Design the rocker that lets one ball at a time reach a launcher's striker. It swings 32° on a 3 mm pin along x. Places are (y, z) from that pin, rear and up positive; mm.

Shut, it holds a 40 mm ball centred on (−24.8, 31). Open, it lowers that ball forward and holds back the next, centred on (−25.4, 71) above it. Both are done at x 0, in a 4 wide slit and a 5 wide slot that ends at z 52. The queue weighs under 0.5 N.

A nylon cam at (13.1, −24.6), from x 11 to 14, shuts it: radius 16 shut, 4.6 open. A 6 mm spring, seated at (20.4, −1.4) and 14 long when shut, opens it with 3 N. Shut, it also presses a switch lever at (5.4, 10.3).

The pin's bosses face each other at x −1.8 and 13.6. It must survive 100,000 cycles; 50,000 pieces a year.

Balls slide on this piece at every serve and a cam rubs it, so low friction decides the material: acetal, moulded with a stepped parting through fingers and paddle.

The lower finger curves round the waiting ball and cradles it from below. When the gate opens, the cradle sinks and the ball rolls away. The upper finger is an arc of 48 mm radius about the pivot, so it slides in under the next ball along its own curve. Both are 3 mm bars, 3.2 mm thick, with 0.4 mm each side in the slit. The upper arm also presses the switch lever.

The cam works in another plane, so a paddle 2.2 mm wide stands at x 11.2 on a long hub. The hub fills the space between the bosses but for 0.2 mm each end, and its 3.15 mm bore keeps fingers and paddle square. The hub narrows by 0.6° a side toward the paddle, so a plain one would catch the mould half that fills the gap under the paddle, by 0.13 mm. A flat on the hub there leans the other way, 3.3 mm from the axis at the fingers' end and 3.43 mm under the paddle. It is 4.4 mm wide under the paddle's 4 mm and 6.6 mm at the fingers' end, so that the mould's halves shut on each other at 5° along its sides.

A 4 mm post, 9 mm from the pivot, takes the spring: 3 N × 9 mm gives about 27 mN m to open.

The part in FreeCAD (millimetres):

```python
"""Gate. Shut, the cradle holds the waiting ball; as the cam lets the paddle go, the cradle lowers that ball and the upper finger passes over it, under the queue.

Drawn with the pin's axis as z: x, y and z of the solid are the brief's y, z and x.
SEAT, WAITING, COCK_AT and HEEL_AT are (y, z) in the launcher, where the pin is at GATE_AT."""

import math
import FreeCAD as App
import Part
from FreeCAD import Vector

BALL_D = 40  # ITTF ball
BALL_R = BALL_D / 2
DRAFT = 0.6  # degrees, on hidden walls and bosses
SLOPE = math.tan(math.radians(DRAFT))


def polar(centre, radius, angle):
    return centre[0] + radius * math.cos(math.radians(angle)), centre[1] + radius * math.sin(math.radians(angle))


SHOT_ANGLE = 30
SEAT, WAITING = (-46.8, 74.4), (-21.8, 111)  # centres of the ball at the striker and of the waiting ball


def shot(back, up):
    """(y, z) of a point so far behind the seated ball, along the shot, and so far above it."""
    return polar(polar(SEAT, back, -SHOT_ANGLE), up, 90 - SHOT_ANGLE)


COCK_BACK, COCK_UP = 64, 15
COCK_AT = shot(COCK_BACK, COCK_UP)
CAM_X = 11
COCK_WHEEL_X = 14
END_PLAY = 0.2
LUG_R = 12
HUB_D = 6.4
CAM_NOSE_R = 4
MAIN_PIN_D = 3
RUNNING = 0.15
GATE_AT = (3, 80)
GATE_W = 3.2
ARM_W = 3
CRADLE_FROM, CRADLE_TO = -75, -94  # round the waiting ball
FINGER_R, FINGER_FROM, FINGER_TO = 48, 75, 93  # round the pivot; it passes over the waiting ball and under the next
PADDLE_ANGLE, PADDLE_KNEE, PADDLE_TIP = -122, (-5, 2), (23, 1.1)  # along its face from where the cam holds it shut, and radius
HEEL_R, HEEL_ANGLE, HEEL_D = 9, 45, 4  # the post on which the gate's spring bears
GATE_SPRING_D = 6
HEEL = polar(GATE_AT, HEEL_R, HEEL_ANGLE)


def taper(at, z0, z1, r0, r1=None):
    """An upright cylinder or cone, r0 at z0 and r1 at z1."""
    (low, r_low), (high, r_high) = sorted([(z0, r0), (z1, r0 if r1 is None else r1)])
    if r_low == r_high:
        return Part.makeCylinder(r_low, high - low, Vector(*at, low))
    return Part.makeCone(r_low, r_high, high - low, Vector(*at, low))


def boss(at, root, tip, radius):
    """A drafted boss or core pin that has this radius at its tip."""
    return taper(at, root, tip, radius + abs(tip - root) * SLOPE, radius)


def long_bore(z0, z1, diameter):
    """A bore that two drafted core pins form; it has this diameter where they meet, in its middle."""
    middle = (z0 + z1) / 2
    pins = [boss((0, 0), end, middle, diameter / 2) for end in (z0, z1)]
    return pins + [taper((0, 0), z0, z0 + 0.3, diameter / 2 + 0.3, diameter / 2)]


def outline(*arcs):
    """A face bounded by arcs, each given by three points, and the lines that join them."""
    arcs = [[Vector(*p, 0) for p in arc] for arc in arcs]
    edges = []
    for arc, following in zip(arcs, arcs[1:] + arcs[:1]):
        edges.append(Part.Arc(*arc).toShape())
        if arc[2].distanceToPoint(following[0]) > 1e-6:
            edges.append(Part.LineSegment(arc[2], following[0]).toShape())
    return Part.Face(Part.Wire(edges))


def limb(a, radius_a, b, radius_b):
    """A tapered bar of the gate between two round ends, given in (y, z)."""
    side = math.degrees(math.acos((radius_a - radius_b) / math.dist(a, b)))
    way = math.degrees(math.atan2(b[1] - a[1], b[0] - a[0]))
    root = [polar(a, radius_a, way + turn) for turn in (side, 180, 360 - side)]
    tip = [polar(b, radius_b, way + turn) for turn in (-side, 0, side)]
    return outline(root, tip)


def bow(centre, radius, start, end):
    """A curved bar of the gate."""
    start, end = sorted((start, end))
    middle = (start + end) / 2
    outer = [polar(centre, radius + ARM_W / 2, a) for a in (start, middle, end)]
    inner = [polar(centre, radius - ARM_W / 2, a) for a in (end, middle, start)]
    end_cap = [outer[2], polar(polar(centre, radius, end), ARM_W / 2, end + 90), inner[0]]
    start_cap = [inner[2], polar(polar(centre, radius, start), ARM_W / 2, start - 90), outer[0]]
    return outline(outer, end_cap, inner, start_cap)


PADDLE_X, PADDLE_W = CAM_X + END_PLAY, COCK_WHEEL_X - CAM_X - 4 * END_PLAY
CRADLE_R, ARM_ROOT_R = BALL_R + ARM_W / 2, HUB_D / 2 - 0.3


def bars(faces, z, width):
    """Solid bars from faces in (y, z), moved so that the pivot is the origin."""
    return [face.translated(Vector(-GATE_AT[0], -GATE_AT[1], z)).extrude(Vector(0, 0, width)) for face in faces]


def cradle_arm():
    return limb(GATE_AT, ARM_ROOT_R, polar(WAITING, CRADLE_R, CRADLE_FROM), ARM_W / 2)


def finger_arm():
    return limb(GATE_AT, ARM_ROOT_R, polar(GATE_AT, FINGER_R, FINGER_FROM), ARM_W / 2)


def gate_fingers():
    return [
        bow(WAITING, CRADLE_R, CRADLE_FROM, CRADLE_TO),
        bow(GATE_AT, FINGER_R, FINGER_FROM, FINGER_TO),
        cradle_arm(),
        finger_arm(),
        limb(polar(GATE_AT, HEEL_R - 2, FINGER_FROM), HEEL_D / 2, HEEL, HEEL_D / 2 - 0.3),
    ]


def gate_paddle():
    touch = polar(COCK_AT, LUG_R + CAM_NOSE_R, PADDLE_ANGLE - 90)
    knee, tip = ((polar(polar(touch, along, PADDLE_ANGLE), radius, PADDLE_ANGLE - 90), radius) for along, radius in (PADDLE_KNEE, PADDLE_TIP))
    return [limb(polar(GATE_AT, ARM_ROOT_R - knee[1], 0), knee[1], *knee), limb(*knee, *tip)]  # its root stands clear of the cradle's arm


heel, reach = polar((0, 0), HEEL_R, HEEL_ANGLE), GATE_SPRING_D / 2 + 0.4
solids = bars(gate_fingers(), -GATE_W / 2, GATE_W)
solids += bars(gate_paddle(), PADDLE_X, PADDLE_W)
solids.append(taper(heel, -reach, reach, HEEL_D / 2))
solids.append(taper(heel, reach, 2 * reach, HEEL_D / 2, 0.6))  # lead-in for the spring
solids.append(boss((0, 0), -GATE_W / 2, PADDLE_X + PADDLE_W, HUB_D / 2 - 0.1))
# Under the paddle the mould draws toward the fingers: a flat on the hub leans that way, and its sides spread by 5 degrees, where the mould's halves shut on each other
sections = []
for z, left, right, out in ((-GATE_W / 2, -2.5, 4.1, 3.3), (PADDLE_X, -1.4, 3, 3.43)):
    corners = [(-ARM_ROOT_R, 0), (left, -out), (right, -out), (ARM_ROOT_R, 0), (-ARM_ROOT_R, 0)]
    sections.append(Part.makePolygon([Vector(x, y, z) for x, y in corners]))
solids.append(Part.makeLoft(sections, True, True))

gate = solids[0].multiFuse(solids[1:]).removeSplitter()
for pin in long_bore(-GATE_W / 2, PADDLE_X + PADDLE_W, MAIN_PIN_D + RUNNING):
    gate = gate.cut(pin)

result = gate.removeSplitter()
Part.show(result)
```
